Spray from a patrol robot's tyres must be kept out of the open bay between each wheel and the nearer end of the machine. The guard hangs from the frame above the wheel; 400 are needed a year.

The datum is the axle line at the tyre's mid-plane. The tyre is 270 in diameter and 105 wide, and rises 20 in its travel. The front tyres also steer, and at full lock reach about 163 from the axle line toward the robot's end. Two upright steel plates, 4 thick, straddle the axle with their near faces 56 from it. Their lower edges are 185 above the axle, and run from 47 inboard to 1 outboard. On the side toward the robot's middle, a thin wall stands 60 from the axle. The body skin is 38 outboard, and may shift by 2. Toward the robot's end its rounded corner leaves 175 from the axle, measured 28 outboard. On the robot's left, the tips of a service panel's screws reach in to 31.5 outboard, 50 from the axle toward the middle. The bay's floor lies 39 below the axle and begins 176 from it. Expect grit, salt and wet leaves.

The guard has to roof the tyre and then turn down in front of the bay. One strip with two bends does most of the first, and a rubber apron hung from its end does most of the second. I laser cut it from 2 mm S235, so it welds straight to the lower edges of the two steel plates, and it is powder coated with the frame.

Its top lies at 185 above the axle. With the wheel fully up, the tyre reaches 155, which leaves 28 under the sheet. Toward the robot's middle the flat part ends at 59.7, a 0.3 gap from the wall. The other way it runs 72 past the axle, then a 110 flap drops at 30 degrees. The flap's tip is 167 from the axle, inside the body's rounded corner, and a 25 lip turns straight down from it. The strip is 74 wide, from 46 inboard to 28 outboard, so it covers all but 1 mm of the plates' edges and stays 10 clear of the skin's side. The gap is 3.5 at the panel's screws and 3 at the flap's outer corner, where the skin curves in; both are more than the skin's shift of 2. Of the tyre's 105 it roofs 74: 6.5 inboard and 24.5 outboard stay open, and some spray will rise past both edges.

The flap alone would not close the bay. It ends 128 above the axle and the bay's floor lies 39 below, which would leave an opening 167 high. Driving forward, the rear tyres throw water backward and up straight at it; the front tyres do the same in reverse. So the lip has two holes for M5 screws, which hold a 3 mm EPDM apron on its bay side, with large washers and lock nuts. The apron hangs 167 from the axle, 4 clear of a steered front tyre, and rubber does no harm if the two should brush.

The apron is 70 wide and 175 long, and reaches 50 below the axle. The floor begins 6 behind it, and an apron that ended level with the floor would let rising spray in through that gap; this one ends 11 lower, so the spray that passes under it meets the floor's underside. At the lip's full width its outer edge would be only 2 from the curved skin, which is all that the skin may shift; at 70 it is 3.8. Beside the apron, 8.5 of the tyre's width inboard and 26.5 outboard stay open, and some spray will pass there too.

The model, in FreeCAD:

```python
"""Mudguard. Its top lies on z = 0, 185 above the axle; y = 0 is over the axle, and x = 0 is 9 inboard of the tyre's mid-plane.
Its flap hangs toward -y, the robot's end, and ends in a lip for a rubber apron; its other end stops 0.3 short of the thin wall."""

import math
import FreeCAD as App
import Part
from FreeCAD import Vector

AXLE_Y = 290
PLATE = 4
BULKHEAD_GAP = 112
INNER_BULKHEAD_Y = AXLE_Y - BULKHEAD_GAP / 2 - PLATE  # the face toward the middle
GUARD_W = 74
GUARD_T = 2
GUARD_FLAT = 72
GUARD_FLAP = 110
GUARD_ANGLE = 30
GUARD_LIP = 25  # turns straight down from the flap's tip; the apron, 70 x 175 x 3, lies on its bay side
LIP_HOLE = 5.5  # for M5
LIP_HOLE_X = 25  # either side of the middle
LIP_HOLE_UP = 12  # above the lip's lower edge
BAY_PLAY = 0.3


def sin(degrees):
    return math.sin(math.radians(degrees))


def cos(degrees):
    return math.cos(math.radians(degrees))


def profile(*corners):
    """A closed outline on x = 0, from corners (y, z). A corner's third number is its radius."""
    points = [Vector(0, *c[:2]) for c in corners]
    bends = []
    for i, corner in enumerate(corners):
        point = points[i]
        if len(corner) == 2:
            bends.append((point,))
            continue
        radius = corner[2]
        back = (points[i - 1] - point).normalize()
        ahead = (points[(i + 1) % len(points)] - point).normalize()
        half = back.getAngle(ahead) / 2
        reach = radius / math.tan(half)
        middle = point + (back + ahead).normalize() * (radius / math.sin(half) - radius)
        bends.append((point + back * reach, middle, point + ahead * reach))
    edges = []
    for bend, following in zip(bends, bends[1:] + bends[:1]):
        if len(bend) == 3:
            edges.append(Part.Arc(*bend).toShape())
        edges.append(Part.LineSegment(bend[-1], following[0]).toShape())
    return Part.Face(Part.Wire(edges))


def strip(path, thickness):
    """The section of a bent sheet that lies to the left of path, which turns only left. A corner's third number is its inner radius."""
    points = [Vector(0, *p[:2]) for p in path]
    ways = [(b - a).normalize() for a, b in zip(points, points[1:])]
    near, far = [], []
    for corner, point, before, after in zip(path, points, ways[:1] + ways, ways + ways[-1:]):
        behind = point + Vector(1, 0, 0).cross(before + after) * (thickness / (1 + before.dot(after)))
        near.append((point.y, point.z, *[r + thickness for r in corner[2:]]))
        far.append((behind.y, behind.z, *corner[2:]))
    return profile(*near, *far[::-1])


tip = (-GUARD_FLAT - GUARD_FLAP * cos(GUARD_ANGLE), -GUARD_FLAP * sin(GUARD_ANGLE))
section = strip([(AXLE_Y - INNER_BULKHEAD_Y - BAY_PLAY, 0), (-GUARD_FLAT, 0, 2.5), (*tip, 2.5), (tip[0], tip[1] - GUARD_LIP)], GUARD_T)
guard = section.translated(Vector(-GUARD_W / 2, 0, 0)).extrude(Vector(GUARD_W, 0, 0))
for side in (-1, 1):  # the apron's screws, through the lip
    place = Vector(side * LIP_HOLE_X, tip[0], tip[1] - GUARD_LIP + LIP_HOLE_UP)
    guard = guard.cut(Part.makeCylinder(LIP_HOLE / 2, GUARD_T, place, Vector(0, 1, 0)))

result = guard
Part.show(result)
```
